- Holds the inner end of a track idler's fixed axle and slides with it to tension the belt: 15 mm forward, 25 mm back.
- Datum: the axle's centre, and the outer face of a guide on the hull.
- Axle: 25 mm, clamped endwise. Its nut slides in a channel behind the guide's lips.
- Guide: 54 high, centred on the axle; lips 5 thick; slot 34.3 high and 96 long, whose ends are the stops. A weld runs along its upper edge.
- The hull's wall lies 12 mm behind the guide's face.
- An M10 jack screw runs along the travel, 44 above the axle and 2 behind the guide's face. It must be threaded into this part.
- Load: in reverse at full torque, about 1.7 kN along the travel, plus the belt's own tension.
- Keep within 75 mm of the axle, inside the belt.
- Mud and water. 60 a year.

The jack screw pushes 44 mm above the axle, so 1.7 kN also tries to tip the block with 75 N m. A tongue 56 mm long takes that in the slot. Between its corner radii 48 mm bear, so each end takes about 1.6 kN. In the 96 mm slot the tongue's 56 mm leave exactly the 40 mm of travel.

The tongue is 6 mm high and the lips are 5 mm thick. The axle's nut therefore pulls up on the tongue and not on the lips, and the block still slides when the axle is tight.

The body is 60 mm wide and 19 mm thick, with a 25.1 mm bore. A 20 mm neck rises to an ear that reaches 11 mm back over the guide, 7 mm above it and clear of the weld, and ends 1.5 mm from the wall. It gives the M10 thread 20 mm of length. Fillets of 12 mm ease the neck into the body; just above them it bends at about 16 MPa.

S235 bar is strong enough. It is milled, then zinc plated.

The model, in FreeCAD:

```python
"""Inner block. Its tongue runs in the guide's slot, and its ear reaches over the guide.

The origin is on the axle's centre, in the middle of the body's thickness, 10 mm outside the guide's face; y points up, and z to the hull.
The "outer" and BEAM values belong to the block at the axle's other end.
"""

import FreeCAD as App
import Part
from FreeCAD import Vector

TUB_HALF = 155
BEAM_X = 386
BEAM_T = 5
IDLER_BEARING = (25, 52, 15)  # 6205
JACK = 10
JACK_OFF = {"inner": 10, "outer": 11.5}  # inner: from the hull's wall, so that a key passes beside the belt
TENSION_SCREW_Z = 44  # over the idler's axle: the ear passes 7 above the guide, clear of its weld
BLOCK, BLOCK_BELOW, BLOCK_FILLET = (60, 74, 19), 20, 12  # tension block
EAR, EAR_L, EAR_H = {"inner": 11, "outer": 26}, 20, 20  # its ear, which takes the jack screw
BLOCK_PLAY = 0.5  # on each side of the guide's lips
TONGUE, TONGUE_R, TONGUE_H = (56, 34), 4, {"inner": 6, "outer": 4.5}
GUIDE_T = 12
BLOCK_BORE = IDLER_BEARING[0] + 0.1
BLOCK_FACE_X = TUB_HALF + GUIDE_T + BLOCK_PLAY
JACK_X = {"inner": TUB_HALF + JACK_OFF["inner"], "outer": BEAM_X + BEAM_T + JACK_OFF["outer"]}
BLOCK_X = {"inner": BLOCK_FACE_X + BLOCK[2] / 2, "outer": BEAM_X - BLOCK[2] / 2}
EAR_THREAD_Z = {place: abs(JACK_X[place] - BLOCK_X[place]) for place in EAR}

place = "inner"
top = BLOCK[2] / 2

# body, with the two inner corners rounded
half = [(BLOCK[0] / 2, -BLOCK_BELOW), (BLOCK[0] / 2, BLOCK_BELOW), (EAR_L / 2, BLOCK_BELOW), (EAR_L / 2, BLOCK[1] - BLOCK_BELOW)]
points = [Vector(x, y, -top) for x, y in half + [(-x, y) for x, y in half[::-1]]]
body = Part.Face(Part.makePolygon(points + points[:1])).extrude(Vector(0, 0, BLOCK[2]))
corners = [e for e in body.Edges
           if abs(abs(e.CenterOfMass.x) - EAR_L / 2) < 0.01
           and abs(e.CenterOfMass.y - BLOCK_BELOW) < 0.01
           and abs(e.CenterOfMass.z) < 0.01]
body = body.makeFillet(BLOCK_FILLET, corners)

# tongue
tongue = Part.makeBox(TONGUE[0], TONGUE[1], TONGUE_H[place], Vector(-TONGUE[0] / 2, -TONGUE[1] / 2, top))
tongue = tongue.makeFillet(TONGUE_R, [e for e in tongue.Edges if e.BoundBox.ZLength > TONGUE_H[place] / 2])
tongue = tongue.makeChamfer(0.5, [e for e in tongue.Edges if abs(e.CenterOfMass.z - top - TONGUE_H[place]) < 0.01])

# ear
ear = Part.makeBox(EAR_L, EAR_H, EAR[place], Vector(-EAR_L / 2, TENSION_SCREW_Z - EAR_H / 2, top))

block = body.fuse([tongue, ear]).removeSplitter()

# axle's bore, chamfered on the outside
bore = Part.makeCylinder(BLOCK_BORE / 2, BLOCK[2] + TONGUE_H[place] + 2, Vector(0, 0, -top - 1))
rim = Part.makeCone(BLOCK_BORE / 2 + 0.5, BLOCK_BORE / 2, 0.5, Vector(0, 0, -top))
block = block.cut(bore).cut(rim)

# jack screw's hole
jack = Part.makeCylinder(JACK / 2, EAR_L + 2, Vector(-EAR_L / 2 - 1, TENSION_SCREW_Z, EAR_THREAD_Z[place]), Vector(1, 0, 0))
result = block.cut(jack)

Part.show(result)
```
